- The swivelling part of a caster, turning between two ball rings.
- Datum: the caster's mounting face, on the pivot axis.
- Upper ring: 27 balls of 5 mm at 22 mm radius, centres 5.0 mm down, resting on the fork. Lower ring: 24 balls of 4 mm at 16.1 mm radius, centres 9.4 mm down, below the fork.
- A fixed boss passes through the middle; between 5.7 and 8.3 mm down it is up to 25 mm across.
- Axle: 54.5 mm down and 18 mm behind the pivot, 6 mm thick, with a 6.5 mm square neck at its head that must not turn.
- Wheel 75 x 31 mm, on a clamped spacer 37 mm long.
- Fixed bolt ends at ±36.5 and ±22 mm reach 12.5 mm down, with nuts 10 mm across flats to 9.5 mm.
- Load at the axle: 1,962 N parked; up to 1,226 N at door strips, with 0.3 of it as drag.
- No welding. Damp vans.
- 400,000 a year.

Ball ring and groove need a round crown 61 mm across, yet the legs must close to 37 mm inside. Without welding, that means one drawn piece, in 2.5 mm S235. The draw is tipped by 20 degrees, so the round cheeks run down into flat legs.

The crown carries both grooves. A step of 2.9 mm between them serves as a flank for each. At the back the crown turns down as a wall that carries the load of the rear balls across to the legs. I estimate a peak of 165 MPa parked, against a yield of 235, but slightly over yield at the worst door strip; to be tested.

A 28 mm hole clears the boss. One leg has a 6.8 mm square hole for the axle's neck, the other a 6.3 mm round one, both pierced after the draw and ringed by eyes of 10 mm radius. The crown is case-hardened for the balls, and the whole fork is zinc-plated.

CAD program (FreeCAD, mm):

```python
"""Fork."""

import math

import FreeCAD as App
import Part
from FreeCAD import Vector

CASTER_H = 92  # floor to the mounting face


def jog(height, *radii):
    """Radial length of a step of that height in the sheet, made of two bends."""
    return math.sqrt(height * (2 * sum(radii) - height))


SHEET = 2.5
LOAD_BALL_D = 5
THRUST_BALL_D = 4
GROOVE = 0.55  # a groove's radius, in ball diameters
LOAD_R, THRUST_R = GROOVE * LOAD_BALL_D + SHEET / 2, GROOVE * THRUST_BALL_D + SHEET / 2  # of the grooves, in the middle of the sheet
BEND_R = 3.25
FLANK_H, TRACK_STEP = 1.1, 2.9  # depth of the grooves, and of the step in the crown that is a flank of both its grooves
BALL_PLAY = 0.02
LOAD_RING = 22  # the wheel's load stays inside this radius, standing and rolling on a level floor, but not at door strips
THRUST_RING = LOAD_RING - jog(TRACK_STEP, THRUST_R, LOAD_R)
PLATE_MID = -SHEET / 2
LOAD_Z = -SHEET - BALL_PLAY - LOAD_BALL_D / 2
CROWN_MID = 2 * LOAD_Z - PLATE_MID  # under the load balls
CROWN_HOLE = 28
TRAIL = 18  # pivot to axle
CROWN_D, CROWN_R = 61, 4.5
CROWN_TOP = CROWN_MID + SHEET / 2 + FLANK_H
DRAW_TIP = 20  # degrees: the fork is drawn tipped, so that its round cheeks run down into flat legs that are closer than the crown is wide
WAIST_R = 5
BACK_X, BACK_SLOPE = 29.5, 70  # the crown's back is turned down as a wall, which carries the rear balls across to the legs
FORK_W, EYE_R = 42, 10
SKIRT_X, SKIRT_Z, SKIRT_R = -16, -15, 10  # where the legs' front edges leave the skirt
KNEE_X, KNEE_Z = -3, -37  # and where they turn toward the eyes
LEG_BACK, LEG_ROOT_R = 27, 3  # where their rear edges meet the back wall
WHEEL_D = 75
AXLE_Z = WHEEL_D / 2 - CASTER_H
AXLE_HOLE = 6.3
NECK_R = 1.2
NECK_HOLE = 6.8


def tangent_arcs(points, direction):
    """Arcs from point to point, the first starting in that direction and each carrying on from the one before."""
    arcs = []
    for start, end in zip(points, points[1:]):
        chord = (end - start).normalize()
        halfway = (direction + chord).normalize()
        middle = start + halfway * (start.distanceToPoint(end) / 2 / halfway.dot(chord))
        arcs.append(Part.Arc(start, middle, end).toShape())
        direction = chord * (2 * direction.dot(chord)) - direction
    return arcs


def pressed_disc(z, reach, *steps):
    """Sheet of even thickness, turned about z. Its middle line starts level at z, and takes steps (from r, height, first and second bend).

    Each step starts where the one before ends, and carries on its bend.
    """

    def side(offset):
        """Ends of the bends, on the line that far above the middle line."""
        level = z
        points = [Vector(steps[0][0], 0, level + offset)]
        for r, height, first, second in steps:
            run = jog(abs(height), first, second)
            share = first / (first + second)
            slope = math.copysign(math.acos(1 - abs(height) / (first + second)), height)
            points.append(Vector(r + share * run - offset * math.sin(slope), 0, level + share * height + offset * math.cos(slope)))
            level += height
        return points + [Vector(r + run, 0, level + offset)]

    bottom, top = side(-SHEET / 2), side(SHEET / 2)
    middle = Part.makePolygon([top[0], Vector(0, 0, top[0].z), Vector(0, 0, bottom[0].z), bottom[0]])
    rim = Part.makePolygon([bottom[-1], Vector(reach, 0, bottom[-1].z), Vector(reach, 0, top[-1].z), top[-1]])
    profile = Part.Wire(
        middle.Edges
        + tangent_arcs(bottom, Vector(1, 0, 0))
        + rim.Edges
        + tangent_arcs(top[::-1], Vector(-1, 0, 0))
    )
    return Part.Face(profile).revolve(Vector(0, 0, 0), Vector(0, 0, 1), 360)


def horn(inset):
    """The fork's drawn form, round in front and flat at the legs: outside (0) or inside (SHEET)."""
    crease = math.asin((FORK_W / 2 + WAIST_R) / (CROWN_D / 2 + WAIST_R))
    draw = App.Placement(Vector(0, 0, CROWN_TOP - CROWN_R), App.Rotation(Vector(0, 1, 0), DRAW_TIP))
    back = App.Placement(Vector(BACK_X, 0, CROWN_TOP), App.Rotation(Vector(0, 1, 0), BACK_SLOPE))
    cheek_r = CROWN_D / 2 - inset
    cheek_x, cheek_y = cheek_r * math.cos(crease), cheek_r * math.sin(crease)
    waist_x, leg_y = (CROWN_D / 2 + WAIST_R) * math.cos(crease), FORK_W / 2 - inset
    front = [
        Vector(waist_x, leg_y, -CASTER_H),
        Vector(cheek_x, cheek_y, -CASTER_H),
        Vector(cheek_x, -cheek_y, -CASTER_H),
        Vector(waist_x, -leg_y, -CASTER_H),
    ]
    legs = Part.makePolygon([
        front[-1],
        Vector(2 * CASTER_H, -leg_y, -CASTER_H),
        Vector(2 * CASTER_H, leg_y, -CASTER_H),
        front[0],
    ])
    profile = Part.Wire(tangent_arcs(front, Vector(-1, 0, 0)) + legs.Edges)
    form = Part.Face(profile).extrude(Vector(0, 0, 2 * CASTER_H))
    form.Placement = draw
    size = 6 * CASTER_H
    for plane in (App.Placement(Vector(0, 0, CROWN_TOP), App.Rotation()), back):
        waste = Part.makeBox(size, size, size, Vector(-size / 2, -size / 2, -inset))
        waste.Placement = plane
        form = form.cut(waste)
    edges = [
        edge
        for face in form.Faces
        if isinstance(face.Surface, Part.Plane) and face.normalAt(0, 0).z > 0.1
        for edge in face.Edges
        if edge.CenterOfMass.z > -CASTER_H
    ]
    return form.makeFillet(CROWN_R - inset, edges)


def fork_pressing():
    """The fork before trimming: its crown has the thrust balls' groove underneath, and further out the load balls' on top."""
    rim = CROWN_D / 2 - CROWN_R - 0.1  # on the flat between the load groove and the crown's rounded edge
    crown = pressed_disc(
        CROWN_MID + TRACK_STEP - FLANK_H,
        rim,
        (THRUST_RING - jog(FLANK_H, BEND_R, THRUST_R), FLANK_H, BEND_R, THRUST_R),
        (THRUST_RING, -TRACK_STEP, THRUST_R, LOAD_R),
        (LOAD_RING, FLANK_H, LOAD_R, BEND_R),
    )
    return (
        horn(0)
        .cut(horn(SHEET))
        .cut(Part.makeCylinder(rim, SHEET - CROWN_TOP, Vector(0, 0, CROWN_TOP - SHEET)))
        .fuse(crown)
        .removeSplitter()
    )


def rounded(before, corner, after, radius):
    """Start, middle and end of the arc that rounds a corner between two straight lines."""
    back, ahead = (before - corner).normalize(), (after - corner).normalize()
    half = back.getAngle(ahead) / 2
    length = radius / math.tan(half)
    middle = corner + (back + ahead).normalize() * (radius / math.sin(half) - radius)
    return corner + back * length, middle, corner + ahead * length


axle = Vector(TRAIL, 0, AXLE_Z)
eye_front = axle + Vector(EYE_R * math.cos(math.radians(145)), 0, -EYE_R * math.sin(math.radians(145)))
eye_back = axle + Vector(EYE_R, 0, 0)
skirt_front, skirt_back = Vector(-CROWN_D, 0, SKIRT_Z), Vector(CROWN_D, 0, SKIRT_Z)
skirt_corner, knee_corner = Vector(SKIRT_X, 0, SKIRT_Z), Vector(KNEE_X, 0, KNEE_Z)
skirt = rounded(skirt_front, skirt_corner, knee_corner, SKIRT_R)
knee = rounded(skirt_corner, knee_corner, eye_front, SKIRT_R)
root = rounded(eye_back, Vector(LEG_BACK, 0, SKIRT_Z), skirt_back, LEG_ROOT_R)
above = Part.makePolygon([
    root[2],
    skirt_back,
    Vector(CROWN_D, 0, 0),
    Vector(-CROWN_D, 0, 0),
    skirt_front,
    skirt[0],
])
leg = [
    Part.Arc(*skirt),
    Part.LineSegment(skirt[2], knee[0]),
    Part.Arc(*knee),
    Part.LineSegment(knee[2], eye_front),
    Part.Arc(eye_front, axle - Vector(0, 0, EYE_R), eye_back),
    Part.LineSegment(eye_back, root[0]),
    Part.Arc(*root),
]
outline = (
    Part.Face(Part.Wire(above.Edges + [curve.toShape() for curve in leg]))
    .translated(Vector(0, -CROWN_D, 0))
    .extrude(Vector(0, 2 * CROWN_D, 0))
)

neck_hole = Part.makeBox(NECK_HOLE, FORK_W, NECK_HOLE, axle - Vector(NECK_HOLE / 2, FORK_W, NECK_HOLE / 2))
neck_hole = neck_hole.makeFillet(NECK_R, [edge for edge in neck_hole.Edges if abs(edge.Curve.Direction.y) > 0.5])
axle_hole = Part.makeCylinder(AXLE_HOLE / 2, FORK_W, axle, Vector(0, 1, 0))

result = (
    fork_pressing()
    .common(outline)
    .cut(Part.makeCylinder(CROWN_HOLE / 2, -SKIRT_Z, Vector(0, 0, SKIRT_Z)))
    .cut(neck_hole)
    .cut(axle_hole)
    .removeSplitter()
)
Part.show(result)
```
